Four rudder drives must stand at right angles round an underwater hull's axis, all at z 295, on one carrier that slides in from the front as a module; 30 are built a year. Each drive has a 55.94 mm body from 34 to 52 mm off the axis, a 74 mm flange seated at 52, eight M3 screws on a 62 mm circle that reach 8.5 mm past the seat (30° and 60° either side of the hull's direction and its opposite), and a 3 mm dowel at 45° on a 65 mm circle, and it reacts 25 N m, 50 N m at peak. A mounting plate ends at z 250 with M6 screws at x and y ±43 mm and 4 mm dowels at (47, 32) and (-47, -32), cables up to 8 mm thick run lengthwise 38 mm off the axis at -45° and 135°, and the dry space is 87 mm in radius and ends at z 338.

Four flat seats at 52 mm make a square, so the holder is a 104 mm square tube, 83 mm long, with 8 mm corners. Its corners stay well inside the 87 mm radius.

A 92 mm bore leaves room for the drives' inner ends and passes the cables between them. It thins each side to 6 mm at the middle, but the 56 mm drive opening removes most of that part anyway. The M3 screws nearest the middle still find 8.7 mm of metal on their axis for 8.5 mm of thread. The corners are thick enough for M6 threads 14 mm deep.

The openings have 0.5 mm chamfers to lead the drives in. A reamed dowel hole sets each drive's angle.

I mill it from 6061-T6, so the four seats and the end face come from one block and need no welding or later alignment. It stays bare, since it works in dry air.

The model, in CadQuery:

```python
"""Core holder. A square tube with a steering unit on each face."""

import math
import cadquery as cq


def circle_of(count, radius, start=0.0):
    """Places evenly spaced on a circle."""
    turns = [math.radians(start + 360 * k / count) for k in range(count)]
    return [(radius * math.cos(t), radius * math.sin(t)) for t in turns]


def corners_of(dx, dy, centre=(0, 0)):
    """Places at the corners of a rectangle."""
    return [(centre[0] + i * dx, centre[1] + j * dy) for i, j in ((1, 1), (-1, 1), (-1, -1), (1, -1))]


DOWEL_GRIP = 0.02
REAM_CLEAR = 0.6
EDGE = 0.5
PITCH = {2.5: 0.45, 3: 0.5, 4: 0.7, 5: 0.8, 6: 1, 8: 1.25, 10: 1.5, 12: 1.75, 20: 2.5}
STOCK_Z = 295
CORE_SEAT_Z = 250
RUDDER_AZIMUTHS = (0, 90, 180, 270)
UNIT_BODY_D = 56
SPLINE_HOLES = circle_of(12, 31)
UNIT_DOWEL = circle_of(1, 32.5, 45)
MOUNT_SCREWS = SPLINE_HOLES[1::3] + SPLINE_HOLES[2::3]
CASE_S = 34
CASE_FLANGE_S = 52
HOLDER_W, HOLDER_END_Z, HOLDER_BORE, HOLDER_CORNER = 2 * CASE_FLANGE_S, 333, 92, 8
HOLDER_SCREWS, HOLDER_DOWELS = corners_of(43, 43), [(47, 32), (-47, -32)]
CENTRE = [(0, 0)]


def bore(part, plane, d, z0, z1, at=CENTRE):
    tool = cq.Workplane(plane).workplane(offset=z0).pushPoints(at).circle(d / 2).extrude(z1 - z0)
    return part.cut(tool)


def tap_drill(m, pitch=None):
    return {2.5: 2.05, 8: 6.8}.get(m, m - (pitch or PITCH[m]))


def tapped(part, plane, m, face, depth, at=CENTRE):
    """Blind threads from the face at that z; depth is negative downward. The drill goes two pitches further."""
    part = bore(part, plane, m, face, face + depth, at)
    return bore(part, plane, tap_drill(m), face + depth, face + depth + math.copysign(2 * PITCH[m], depth), at)


def ream_drill(d):
    return math.floor((d - 0.18) * 4) / 4 if d > 13 else round(d - 0.2, 1)


def reamed(part, plane, d, face, depth, at=CENTRE):
    """Blind fitted holes; the drill goes further than the reamer."""
    part = bore(part, plane, d, face, face + depth, at)
    return bore(part, plane, ream_drill(d), face + depth, face + depth + math.copysign(REAM_CLEAR, depth), at)


def station(azimuth):
    """The frame of the rudder at that azimuth, counted from -y toward +x."""
    a = math.radians(azimuth)
    return cq.Plane(
        origin=(0, 0, STOCK_Z),
        xDir=(math.cos(a), math.sin(a), 0),
        normal=(math.sin(a), -math.cos(a), 0),
    )


holder = (
    cq.Workplane("XY", origin=(0, 0, CORE_SEAT_Z))
    .box(HOLDER_W, HOLDER_W, HOLDER_END_Z - CORE_SEAT_Z, centered=(True, True, False))
    .edges("|Z")
    .fillet(HOLDER_CORNER)
)
holder = bore(holder, "XY", HOLDER_BORE, CORE_SEAT_Z, HOLDER_END_Z)
holder = tapped(holder, "XY", 6, CORE_SEAT_Z, 14, HOLDER_SCREWS)
holder = reamed(holder, "XY", 4 - DOWEL_GRIP, CORE_SEAT_Z, 6, HOLDER_DOWELS)

for azimuth in RUDDER_AZIMUTHS:
    plane = station(azimuth)
    holder = bore(holder, plane, UNIT_BODY_D, CASE_S, CASE_FLANGE_S)
    holder = holder.cut(
        cq.Workplane(
            obj=cq.Solid.makeCone(
                UNIT_BODY_D / 2,
                UNIT_BODY_D / 2 + EDGE,
                EDGE,
                pnt=plane.toWorldCoords((0, 0, CASE_FLANGE_S - EDGE)),
                dir=plane.zDir,
            )
        )
    )
    holder = bore(holder, plane, 3, CASE_S, CASE_FLANGE_S, MOUNT_SCREWS)
    holder = reamed(holder, plane, 3 - DOWEL_GRIP, CASE_FLANGE_S, -4, UNIT_DOWEL)

result = holder
```
